- The base of a lifting frame, from which a turning head hangs. 20 a year.
- Datum: the lift's axis, x and y.
- Above: four pillar sockets, 140 mm in diameter, at ±625 / ±625, and frame beams 100 x 140 along the lines at ±625.
- Below: a machined ring carrier on four pairs of M20 bolts, on an 820 mm circle at 30, 150, 210 and 330 degrees, 64 mm apart in a pair.
- From above, a tool must reach the slewing ring's inner screws, M16 with 30 mm washers on a 630 mm circle, and its outer ones on a 790 mm circle. The head can turn by 90 degrees.
- A reducer with a 270 mm flange passes through at 504 mm radius, 240 degrees.
- Two M18 switches sit at 500 mm radius, 45 and 135 degrees. Two racks are screwed on at x -480, y ±300, M16.
- Head and bricks weigh 46 kN. The largest sheet is 3 x 1.5 m.

So many units meet here that one plate should fix all their places. It is laser cut from 20 mm S235, 1,440 mm square, which fits the sheet. No face needs machining, because the ring has its own carrier.

The corners have a 95 mm radius, centred on the pillars, so 25 mm stays round every socket for its weld.

A 680 mm opening gives a tool the inner screws and their washers. For the outer ones, four 34 mm holes a quarter turn apart are enough: as the head turns by 90 degrees, each screw comes under one of them.

The reducer's hole is 276 mm, so the carrier alone sets its place. Between it and the big opening 26 mm of plate remain. The carrier's eight bolts carry 46 / 8 = 5.75 kN each. The racks get 20 mm holes for M16, to be set when the mesh is timed. A 40 mm hole lies under each pillar.

The part in build123d (millimetres):

```python
"""Lift plate."""

import functools
import itertools
import math
from collections import namedtuple
from build123d import *

Flat = namedtuple("Flat", "w h t")
Gear = namedtuple("Gear", "module teeth width")
SIDES = (-1, 1)
CORNERS = list(itertools.product(SIDES, SIDES))
CLEAR = {5: 5.5, 8: 9, 10: 11, 12: 13.5, 16: 17.5, 18: 19, 20: 22, 24: 26}  # clearance holes
SETTING = {8: 11, 12: 16, 16: 20}  # holes that leave a piece room to be set
PILLAR_XY = 625
REDUCER_FLANGE = 270
LIFT_PLATE = Flat(1440, 1440, 20)
RACK_X = -480
RACK_Y = 300
RING, TURN_PINION = Gear(6, 144, 55), Gear(6, 24, 55)
RING_OUTER_BOLTS = 790
RING_INNER_BOLTS = 630
RING_SCREWS = 24
SWIVEL_BOLTS, SWIVEL_ANGLES, ACCESS_HOLE = (820, 64), (30, 150, 210, 330), 34  # the circle of four pairs, and the pitch of a pair
PINION_ANGLE = 240
PINION_R = RING.module * (RING.teeth + TURN_PINION.teeth) / 2
DOG_ANGLE = 45
TURN = 90
TURN_SENSOR_R = 500
SENSOR_D = 18
S235 = "mild steel S235"
GREY = "#a4a8aa paint"
PIECES = {}


def listed(**entry):
    """Enters the piece that a make_ function builds in the parts list."""
    def enter(make):
        cached, folder = functools.cache(make), make.__name__.removeprefix("make_")
        cached.piece = folder.replace("_", " ").capitalize()
        PIECES[cached.piece] = entry if "bought" in entry else {"folder": folder, **entry}
        return cached
    return enter


def made(material, finish, **more):
    return listed(material=material, finish=finish, **more)


def polar(r, degrees):
    return r * math.cos(math.radians(degrees)), r * math.sin(math.radians(degrees))


def circle_of(d, count, first=0):
    return [polar(d / 2, first + k * 360 / count) for k in range(count)]


def grid_of(dx, dy):
    return [(sx * dx / 2, sy * dy / 2) for sx, sy in CORNERS]


def plate(size, *bores, align=Align.CENTER, corner=0):
    """A rectangle with holes; each of bores is a diameter and its places."""
    with BuildPart() as sheet:
        with BuildSketch() as outline:
            Rectangle(size.w, size.h, align=align)
            if corner:
                fillet(outline.vertices(), corner)
            for d, points in bores:
                with Locations(*points):
                    Circle(d / 2, mode=Mode.SUBTRACT)
        extrude(amount=size.t)
    return sheet.part


PILLARS = grid_of(2 * PILLAR_XY, 2 * PILLAR_XY)
PINION_AT = polar(PINION_R, PINION_ANGLE)
TURN_SENSORS = [polar(TURN_SENSOR_R, DOG_ANGLE + a) for a in (0, TURN)]
REDUCER_ROOM = REDUCER_FLANGE + 6
SHIM_HOLES = [(side * SWIVEL_BOLTS[1] / 2, 0) for side in SIDES]
SWIVEL_HOLES = [tuple(Vector(SWIVEL_BOLTS[0] / 2, y).rotate(Axis.Z, angle))[:2] for angle in SWIVEL_ANGLES for y, _ in SHIM_HOLES]
ACCESS_HOLES = circle_of(RING_OUTER_BOLTS, 4, 360 / RING_SCREWS)  # a quarter turn of the head brings every outer screw under one of them


@made(S235, GREY)
def make_lift_plate():
    return plate(LIFT_PLATE, (RING_INNER_BOLTS + 50, [(0, 0)]), (CLEAR[20], SWIVEL_HOLES), (ACCESS_HOLE, ACCESS_HOLES), (SETTING[16], [(RACK_X, sy * RACK_Y) for sy in SIDES]),
                 (REDUCER_ROOM, [PINION_AT]), (CLEAR[SENSOR_D], TURN_SENSORS), (40, PILLARS), corner=95)


result = make_lift_plate()
```
